When our drone is packed for the trailer, each folded arm snaps into a clip beside the frame. We need the bracket that carries this clip, 1,200 a year.

Take the datum on the rail's flat outer face, midway between its two fixings: x along the rail, y across it toward the clip, z outward. The rail is 64 mm high, so its face ends at y = ±32. The fixings are M5 screws at y = ±12, driven from outside. The clip's foot rests at y = 77.3, z = 50.3, square to z, and is held by one M5 screw on z with a nut behind. The arm, a 50 mm tube, then lies along the rail with its axis at z = 86.3. It slopes 9° to the rail, one way on the drone's left side and the other way on its right, so the clip must be free to sit turned by that much on its screw.

Pulling an arm out of the clip takes about 100 N in any direction across the tube. Sun, spray and washing; four of them fly all day, so keep them light.

The clip sits 45 mm beyond the rail's edge, so this is a short cantilever. I mould it in glass-filled nylon as a shell with 2.5 mm walls, open toward the rail. A solid block would be heavy and would sink as it cooled.

A 40 × 62 mm base covers nearly the rail's whole height, and its two screws sit in wells that a driver can reach. From the base a hollow post, 21 mm wide, climbs at 40° to a flat at z = 50.3 for the clip. The open back leaves room for the clip's nut.

At the rail's edge the post is about 24 mm deep. The arm's axis is 87 mm from the middle of that section, so a pull of 100 N gives up to 8.7 N·m there. The two side walls alone have a section modulus of 480 mm³, so the stress stays under 20 MPa. The base tapers by 12° and the post by 1°, so both leave the mould along z. The joint between them is rounded.

The part in CadQuery (millimetres):

```python
"""Arm holder."""

import math
import cadquery as cq

ROTOR_X, ROTOR_Y, ARM_Z = 775, 855, 585
ARM_ANGLE = 53  # from the nose or the tail
ARM = 790  # hinge face to rotor axis
ROLL = 11  # lean of the fold pins: front arms rise as they fold, rear arms fall
FOLD = 125
ROOT_X = ROTOR_X - ARM * math.cos(math.radians(ARM_ANGLE))
ROOT_Y = ROTOR_Y - ARM * math.sin(math.radians(ARM_ANGLE))
RAIL_W = 25
RAIL_Y = 202.5
RAIL_OUT = RAIL_Y + RAIL_W / 2
HOLDER_X = 140
HOLDER_SCREW_Z = 12
PIN_Y = 42
COVE, SHOULDER, WELL_FLOOR = 1.2, 3, 0.6  # where moulded walls meet: the radius in the corner, on its other side, and round a screw's head


def sin(angle):
    return math.sin(math.radians(angle))


def cos(angle):
    return math.cos(math.radians(angle))


def tan(angle):
    return math.tan(math.radians(angle))


def spot(place, x=0, y=0, z=0):
    """A point of a placed frame."""
    return cq.Vector(*(place * cq.Location((x, y, z))).toTuple()[0])


def tapered(y, length, width, radius, z0, z1, draft):
    """A drafted prism with rounded corners that narrows from z0 to z1."""
    face = cq.Sketch().rect(length, width).vertices().fillet(radius)
    return cq.Workplane("XY", origin=(0, y, z0)).placeSketch(face).extrude(z1 - z0, taper=draft)


def well(body, y, d, depth, inset, draft=1):
    """Cut a screw's well with a rounded mouth and floor, or the room that its wall takes."""
    radius, length = d / 2 + inset, depth + inset
    pin = cq.Workplane(
        obj=cq.Solid.makeCone(
            radius, radius - length * tan(draft), length, cq.Vector(0, y, HOLDER_H + 1), cq.Vector(0, 0, -1)
        )
    )
    if not inset:
        pin = pin.edges("<Z").fillet(WELL_FLOOR)
    mouth = cq.selectors.NearestToPointSelector((0, y, HOLDER_H - inset))
    return body.cut(pin).edges(mouth).fillet(COVE)


HOLDER_ZS = (HOLDER_SCREW_Z, -HOLDER_SCREW_Z)
FOLDED = (
    cq.Location((ROOT_X, ROOT_Y, ARM_Z), (0, 0, 1), ARM_ANGLE)
    * cq.Location((0, 0, 0), (1, 0, 0), ROLL)
    * cq.Location((0, PIN_Y, 0), (0, 0, 1), FOLD)
    * cq.Location((0, -PIN_Y, 0))
)
FOLDED_WAY = spot(FOLDED, x=1) - spot(FOLDED)
CRADLE = spot(FOLDED) + FOLDED_WAY * ((-HOLDER_X - spot(FOLDED).x) / FOLDED_WAY.x)
CLIP_Y = CRADLE.z - ARM_Z
CLIP_Z = CRADLE.y - RAIL_OUT
CLIP_BACK = 36
HOLDER_WALL, HOLDER_BASE, HOLDER_H, HOLDER_POST_W = 2.5, (40, 62), 22, 21


def holder_body(inset=0):
    """The holder's outside, or the room behind its wall."""
    top, low = CLIP_Z - CLIP_BACK, -int(bool(inset))
    proud = COVE if inset else SHOULDER

    # post, with a sloping front
    post = tapered(
        (CLIP_Y + 33) / 2, HOLDER_POST_W - 2 * inset, CLIP_Y - 5 - 2 * inset, proud + 1.5, low, top - inset, 1
    )
    slope = cq.Plane(origin=(0, CLIP_Y - 14, top), xDir=(1, 0, 0), normal=(0, -sin(40), cos(40)))
    post = post.cut(cq.Workplane(slope).workplane(offset=-inset).rect(200, 200).extrude(100))
    brow = cq.selectors.NearestToPointSelector((0, CLIP_Y - 14, top - inset))
    post = post.edges(brow).fillet(2 * proud)
    post = post.faces(">Z").edges(">Y").fillet(proud)

    # base
    length, width = (v - 2 * inset + 0.4 * bool(inset) for v in HOLDER_BASE)
    base = tapered(0, length, width, 9 - inset, low, HOLDER_H - inset, 12)
    base = base.faces(">Z").edges().fillet(proud)

    # cove where the post leaves the base
    reach = HOLDER_POST_W / 2 - inset + 0.25
    joint = cq.selectors.BoxSelector(
        (-reach, 20, low - 1), (reach, HOLDER_BASE[1] / 2 + 0.25, HOLDER_H + 1), boundingbox=True
    )
    body = base.union(post).edges(joint).fillet(COVE)

    for y in HOLDER_ZS:
        body = well(body, y, 11.5, HOLDER_H + 1 - HOLDER_WALL, inset)
    return body


def make_arm_holder():
    holder = holder_body().cut(holder_body(HOLDER_WALL))
    clip_hole = (
        cq.Workplane("XY", origin=(0, CLIP_Y, CLIP_Z - CLIP_BACK)).circle(5.5 / 2).extrude(-(HOLDER_WALL + 1))
    )
    base_holes = (
        cq.Workplane("XY").pushPoints([(0, y) for y in HOLDER_ZS]).circle(5.5 / 2).extrude(HOLDER_WALL + 1)
    )
    return holder.cut(clip_hole).cut(base_holes)


result = make_arm_holder()
```
